This piece closes the drive end of a 26.5 kg servo motor and carries it on a gearbox. Measure from the mounting face, rearward positive. The gearbox has a 100 H7 bore with room for 20 mm of depth, and four M10 screws on a 200 mm circle at 45 degrees; the joint must hold oil and be parted without prying. Behind, at 20 mm, stands a body 180 mm across flats with a 160 mm socket 9 mm deep, and M8 threads at x -48, y 82 and every 90 degrees from there. Its 4.3 mm hole at x 48, y 82 takes half of a 4 mm dowel, 12 mm long, that is pressed into this piece, so that the two go together one way only. Inside sit a 62 by 7 mm shaft seal from -11.5 mm, and a bearing 18 mm wide from 1 mm in a steel ring of 88 mm outside diameter. A 114 mm plate with four M4 screws on a 100 mm circle clamps the bearing. Shocks reach 5 g, torque 35 N m, in foundry dust. 1,500 a year.

One piece has to centre gearbox, seal, bearing and body, so I cast it in A356 and turn those diameters. Gravity die casting suits 1,500 a year and gives sound metal in a 20 mm plate.

The pilot is 15 mm long, with a groove for a 3 mm O-ring squeezed to 2.5 mm. A 160 mm spigot at the back has its own ring groove. Between hub and spigot the web is pocketed down to 8 mm and stiffened by eight 6 mm ribs.

The M8 screws stand only 8 mm inside the rim. An 18 mm pocket round their heads must therefore break through it. Alone it would leave a gap of about 10.5 mm between knife edges, so I widen the mouth to 12.5 mm, where each lip still has a land. The pockets are 13 mm deep, which sinks the heads 5 mm below the mounting face.

The mounting holes are tapped M12: M10 screws pass the core, and M12 screws push the motor off. The rim tapers to rounded corners round these holes.

CAD program (FreeCAD, mm):

```python
"""Front flange."""

import math
import FreeCAD as App
import Part
from FreeCAD import Vector

SIZE = 180
LOBE_R = 8
LOBE_SIDE = 48
LOBE_OUT = SIZE / 2 - LOBE_R
TIE_AT = (-LOBE_SIDE, LOBE_OUT)  # every second lobe takes a screw of the end shields
COVER_SCREW_AT = (LOBE_SIDE, LOBE_OUT)  # the lobes between them take cover screws at the motor's rear; at this end one takes the dowel
DOWEL_AT = COVER_SCREW_AT
DOWEL_D = 4
DOWEL_HOLE = 7
STOCK = 1.5  # on cast faces that are machined
DRAFT, CORE_DRAFT = 1, 3  # degrees
LEAD_IN = 0.5
BREAK = 0.3
NIP = 0.2  # what a clamped ring stands proud of its seat
CLEARANCE = {4: 4.5, 5: 5.5, 8: 9}  # ISO 273 medium
PITCH = {4: 0.7, 5: 0.8, 8: 1.25, 12: 1.75}  # ISO metric coarse
SPIGOT_D, SPIGOT_BORE, SPIGOT_L = 160, 150, 8
SPIGOT_PLAY = 0.02  # H7/js6: the end shields centre the bearings, and their screws draw them home
JOINT_RING_D = 156
JOINT_GROOVE_AT, JOINT_GROOVE_W = 2.8, 3.4  # from the shoulder
BEARING_LINER_T = 4
FLANGE_T = 20
FLANGE_FLAT = 100
FLANGE_CORNER, FLANGE_CORNER_R = 74, 10
RIM_BREAK = 0.5  # the cast rim and the screw pockets, at the faces
MOUNT_PCD = 200
MOUNT_THREAD = 12
PILOT_D, PILOT_L, PILOT_NOSE = 100, 15, 2.5  # h7, centres the motor in the gearbox
PILOT_RING_D = 95
PILOT_GROOVE_Z, PILOT_GROOVE_W = -11, 4
UNDERCUT_W, UNDERCUT_DEPTH, UNDERCUT_ANGLE = 2.5, 0.3, 15  # DIN 509 E, at the pilot's root
RECESS_D, RECESS_DEPTH = 84, 3
SEAL_D, SEAL_W, SEAL_Z = 62, 7, -11.5  # DIN 3760 35 x 62 x 7
SEAL_SHOULDER_D = 57
TIE_POCKET_D, TIE_POCKET_DEPTH = 18, 13
TIE_POCKET_MOUTH = (7, 5.5)  # its halves toward the corner and the middle; where the rim falls away the lip keeps a land
FRONT_BEARING = (40, 80, 18)  # 6208
FRONT_BEARING_Z = 1
FRONT_BEARING_END = FRONT_BEARING_Z + FRONT_BEARING[2]
FRONT_HUB_Z = FRONT_BEARING_END - NIP
FRONT_LINER_D = FRONT_BEARING[1] + 2 * BEARING_LINER_T
FRONT_SHOULDER_D, FRONT_SHOULDER_Z = 71, -1.5  # touches the outer ring only
WEB_POCKET_D, WEB_FLOOR_Z = (116, 140), 8
RIBS, RIB_T, CAST_FILLET = 8, 6, 3
RETAINER_PCD = 100
RETAINER_THREAD_L = 10
SLIP = 0.02
BEYOND = 2 * SIZE  # a diameter clear of every piece
AXIS = Vector(0, 0, 1)


def polar(radius, angle):
    return radius * math.cos(math.radians(angle)), radius * math.sin(math.radians(angle))


def spun(point, angle):
    """A point turned about the axis."""
    return polar(math.hypot(*point), math.degrees(math.atan2(point[1], point[0])) + angle)


def pinwheel(point):
    return [spun(point, angle) for angle in (0, 90, 180, 270)]


def chamfered(outline):
    """The corners of a turned outline, with each chamfer as two of them."""
    corners = []
    for k, (d, z, *size) in enumerate(outline):
        for other in (outline[k - 1], outline[(k + 1) % len(outline)]) if size else ():
            share = size[0] / math.hypot((other[0] - d) / 2, other[1] - z)
            corners.append((d + (other[0] - d) * share, z + (other[1] - z) * share))
        if not size:
            corners.append((d, z))
    return corners


def polygon(points):
    return Part.makePolygon(points + points[:1])


def turned(outline):
    """The solid of revolution with this outline of diameters and heights."""
    section = Part.Face(polygon([Vector(d / 2, 0, z) for d, z in chamfered(outline)]))
    return section.revolve(Vector(0, 0, 0), AXIS, 360)


def line(start, end, z):
    return Part.LineSegment(Vector(*start, z), Vector(*end, z)).toShape()


def arc(centre, radius, start, end, z):
    """An arc between two angles."""
    points = []
    for angle in (start, (start + end) / 2, end):
        x, y = polar(radius, angle)
        points.append(Vector(centre[0] + x, centre[1] + y, z))
    return Part.Arc(*points).toShape()


def opened(d, depth, angle=CORE_DRAFT):
    """A diameter after depth of draft."""
    return d + 2 * depth * math.tan(math.radians(angle))


def drill_depth(thread, length):
    return length + 3 * PITCH[thread]


def drill_point(d):
    return d / 2 / math.tan(math.radians(70))


def drilled(d, depth, mouth):
    """A blind hole from z = 0 downward, with its drill point."""
    return turned([(0, 0), (d + 2 * mouth, 0), (d, -mouth), (d, -depth), (0, -depth - drill_point(d))])


def tapped(thread, length):
    """A blind tapped hole from z = 0 downward."""
    core, depth = thread - PITCH[thread], drill_depth(thread, length)
    return turned([
        (0, 0), (thread + 2 * BREAK, 0), (thread, -BREAK), (thread, -length),
        (core, -length), (core, -depth), (0, -depth - drill_point(core)),
    ])


def placed(shape, z, places):
    return [shape.translated(Vector(x, y, z)) for x, y in places]


def spigot_outline(z, way, play=SPIGOT_PLAY):
    """From the shoulder at z out to the spigot's bore; way is 1 if it points to the rear."""
    d, end = SPIGOT_D - play, z + way * SPIGOT_L
    return [(d, z), (d, end, LEAD_IN), (SPIGOT_BORE, end, LEAD_IN)]


def joint_groove(z, way):
    """Floor diameter and both flanks of a spigot's O-ring groove."""
    return JOINT_RING_D, *sorted((z + way * JOINT_GROOVE_AT, z + way * (JOINT_GROOVE_AT + JOINT_GROOVE_W)))


def groove_ring(floor, z0, z1):
    return turned([(floor, z0), (floor + 10, z0), (floor + 10, z1), (floor, z1)])


MOUNT_HOLES = pinwheel(polar(MOUNT_PCD / 2, 45))
RETAINER_HOLES = pinwheel((RETAINER_PCD / 2, 0))
RECESS_Z = RECESS_DEPTH - PILOT_L
FLANGE_FACE = [(BEYOND, 0), (PILOT_D - SLIP, 0), (PILOT_D - SLIP, PILOT_NOSE - PILOT_L), (opened(PILOT_D, -PILOT_NOSE, 30), -PILOT_L)]
FLANGE_RECESS = [(RECESS_D, -PILOT_L, LEAD_IN), (RECESS_D, RECESS_Z), (SEAL_D, RECESS_Z, 1), (SEAL_D, SEAL_Z + SEAL_W)]
FLANGE_BORE = [
    (SEAL_SHOULDER_D, SEAL_Z + SEAL_W), (SEAL_SHOULDER_D, FRONT_SHOULDER_Z), (FRONT_SHOULDER_D, FRONT_SHOULDER_Z), (FRONT_SHOULDER_D, FRONT_BEARING_Z),
    (FRONT_LINER_D, FRONT_BEARING_Z), (FRONT_LINER_D, FRONT_HUB_Z, LEAD_IN), (SPIGOT_BORE, FRONT_HUB_Z),
]
FLANGE_BACK = [*reversed(spigot_outline(FLANGE_T, 1)), (BEYOND, FLANGE_T)]
PILOT_GROOVE = (PILOT_RING_D, PILOT_GROOVE_Z, PILOT_GROOVE_Z + PILOT_GROOVE_W)
UNDERCUT_D = PILOT_D - 2 * UNDERCUT_DEPTH
PILOT_UNDERCUT = [(PILOT_D, -UNDERCUT_W), (UNDERCUT_D, UNDERCUT_DEPTH / math.tan(math.radians(UNDERCUT_ANGLE)) - UNDERCUT_W), (UNDERCUT_D, 0), (PILOT_D + 3, 0)]

# the direction that the rim faces between a flat's end and the round corner
REACH = (SIZE / 2 - FLANGE_CORNER, FLANGE_FLAT / 2 - FLANGE_CORNER)
RIM_ANGLE = math.degrees(math.atan2(REACH[1], REACH[0]) + math.acos(FLANGE_CORNER_R / math.hypot(*REACH)))
RIM_NORMAL = polar(1, RIM_ANGLE)


def rim_inset(z):
    """What the draft takes off the rim, from the parting to z."""
    return opened(0, FLANGE_T + STOCK - z, DRAFT) / 2


def flange_outline(z):
    """Four flats that taper to round corners."""
    flat, radius = SIZE / 2 - rim_inset(z), FLANGE_CORNER_R - rim_inset(z)
    end = FLANGE_CORNER + (radius - RIM_NORMAL[0] * (flat - FLANGE_CORNER)) / RIM_NORMAL[1]
    touch = (FLANGE_CORNER + radius * RIM_NORMAL[0], FLANGE_CORNER + radius * RIM_NORMAL[1])
    edges = []
    for angle in (0, 90, 180, 270):
        a, b, c, d, e = [spun(p, angle) for p in ((flat, -end), (flat, end), touch, (touch[1], touch[0]), (end, flat))]
        centre = spun((FLANGE_CORNER, FLANGE_CORNER), angle)
        edges += [
            line(a, b, z), line(b, c, z),
            arc(centre, radius, angle + RIM_ANGLE, angle + 90 - RIM_ANGLE, z),
            line(d, e, z),
        ]
    return Part.Wire(edges)


def flange_plate():
    """The square plate, drafted toward the front."""
    return Part.makeLoft([flange_outline(FLANGE_T + STOCK), flange_outline(-STOCK)], True, True)


def on_rim(x, z, out=0):
    """The point at x on the upper side of the drafted rim, or so far outside it."""
    inset = rim_inset(z) - out
    taper = FLANGE_CORNER + (FLANGE_CORNER_R - inset - RIM_NORMAL[1] * (abs(x) - FLANGE_CORNER)) / RIM_NORMAL[0]
    return x, min(SIZE / 2 - inset, taper)


def tie_pocket():
    """With its edges broken at the face, and at lips and floor where it opens to the rim."""
    left, right, floor = TIE_AT[0] - TIE_POCKET_MOUTH[0], TIE_AT[0] + TIE_POCKET_MOUTH[1], TIE_POCKET_DEPTH
    lips = [on_rim(x, floor / 2, -BREAK) for x in (left, right)]
    sill = [on_rim(x, floor, -BREAK) for x in (left, -FLANGE_FLAT / 2, right)]
    centre = Vector(*TIE_AT, 0)
    pocket = Part.makeCylinder(TIE_POCKET_D / 2, floor, centre)
    parts = [
        Part.makeBox(sum(TIE_POCKET_MOUTH), TIE_POCKET_D, floor, Vector(left, TIE_AT[1], 0)),
        Part.makeCone(TIE_POCKET_D / 2 + RIM_BREAK, TIE_POCKET_D / 2 - RIM_BREAK, 2 * RIM_BREAK, centre),
    ]
    for (x, y), side in zip(lips, (-1, 1)):
        lip = polygon([Vector(x - side, y - 1, 0), Vector(x + side, y + 1, 0), Vector(x - side, y + 1, 0)])
        parts.append(Part.Face(lip).extrude(Vector(0, 0, floor)))
    parts.append(Part.makeLoft([
        polygon([Vector(x, y, floor), Vector(x, y + 1, floor), Vector(x, y + 1, floor + 1)]) for x, y in sill
    ], True, True))
    return pocket.multiFuse(parts).removeSplitter()


def web_section(z, inset):
    """Between the ribs at 0 degrees and the next, with round corners."""
    pitch, corner = 360 / RIBS, CAST_FILLET + 2
    inner, outer = WEB_POCKET_D[0] / 2, WEB_POCKET_D[1] / 2
    near, far = inner + corner, outer - corner
    a = math.degrees(math.asin((RIB_T / 2 + corner) / near))
    b = math.degrees(math.asin((RIB_T / 2 + corner) / far))
    radius = corner - inset
    first = arc(polar(far, b), radius, -90, b, z)
    second = arc(polar(far, pitch - b), radius, pitch - b, pitch + 90, z)
    third = arc(polar(near, pitch - a), radius, pitch + 90, pitch - a + 180, z)
    fourth = arc(polar(near, a), radius, a + 180, 270, z)

    def side(centre, angle):
        x, y = polar(radius, angle)
        return centre[0] + x, centre[1] + y

    return Part.Wire([
        first,
        arc((0, 0), outer - inset, b, pitch - b, z),
        second,
        line(side(polar(far, pitch - b), pitch + 90), side(polar(near, pitch - a), pitch + 90), z),
        third,
        arc((0, 0), inner + inset, pitch - a, a, z),
        fourth,
        line(side(polar(near, a), 270), side(polar(far, b), -90), z),
    ])


def web_pocket():
    """Drafted toward its floor, with a fillet around it."""
    hub = FRONT_HUB_Z + STOCK
    inset = opened(0, hub - WEB_FLOOR_Z) / 2
    pocket = Part.makeLoft([web_section(hub, 0), web_section(WEB_FLOOR_Z, inset)], True, True)
    return pocket.makeFillet(CAST_FILLET, [e for e in pocket.Edges if e.CenterOfMass.z < WEB_FLOOR_Z + 0.01])


def flange_casting():
    front, back = -PILOT_L - STOCK, FLANGE_T + SPIGOT_L + STOCK
    return flange_plate().fuse(Part.makeCylinder(SPIGOT_D / 2 + 5, back - front, Vector(0, 0, front)))


def rim_edges(shape, z):
    return [
        e for e in shape.Edges
        if abs(e.CenterOfMass.z - z) < 0.01 and math.hypot(e.CenterOfMass.x, e.CenterOfMass.y) > SPIGOT_D / 2
    ]


flange = flange_casting().common(turned(FLANGE_FACE + FLANGE_RECESS + FLANGE_BORE + FLANGE_BACK)).removeSplitter()
flange = flange.makeChamfer(RIM_BREAK, rim_edges(flange, 0))
flange = flange.makeChamfer(RIM_BREAK, [e for e in rim_edges(flange, FLANGE_T) if e.Length < FLANGE_FLAT / 2])  # the housing covers the flats

flange = flange.cut(turned(PILOT_UNDERCUT))
for groove in (PILOT_GROOVE, joint_groove(FLANGE_T, 1)):
    flange = flange.cut(groove_ring(*groove))
flange = flange.makeChamfer(BREAK, [
    e for e in flange.Edges
    if PILOT_GROOVE[1] - 0.01 < e.CenterOfMass.z < PILOT_GROOVE[2] + 0.01
    and isinstance(e.Curve, Part.Circle) and e.Curve.Radius > (PILOT_D - 1) / 2
])

# ribbed from behind
pocket = web_pocket()
for k in range(RIBS):
    flange = flange.cut(pocket.rotated(Vector(0, 0, 0), AXIS, k * 360 / RIBS))

mount_hole = turned([
    (0, 0), (MOUNT_THREAD + 2 * LEAD_IN, 0), (MOUNT_THREAD, LEAD_IN),
    (MOUNT_THREAD, FLANGE_T - LEAD_IN), (MOUNT_THREAD + 2 * LEAD_IN, FLANGE_T), (0, FLANGE_T),
])
for hole in placed(mount_hole, 0, MOUNT_HOLES):
    flange = flange.cut(hole)

pocket = tie_pocket()
for angle in (0, 90, 180, 270):
    flange = flange.cut(pocket.rotated(Vector(0, 0, 0), AXIS, angle))
for hole in placed(Part.makeCylinder(CLEARANCE[8] / 2, FLANGE_T + 2), -1, pinwheel(TIE_AT)):
    flange = flange.cut(hole)

for hole in placed(tapped(4, RETAINER_THREAD_L), FRONT_HUB_Z, RETAINER_HOLES):
    flange = flange.cut(hole)
for hole in placed(drilled(DOWEL_D, DOWEL_HOLE, BREAK), FLANGE_T, [DOWEL_AT]):
    flange = flange.cut(hole)

result = flange
Part.show(result)
```
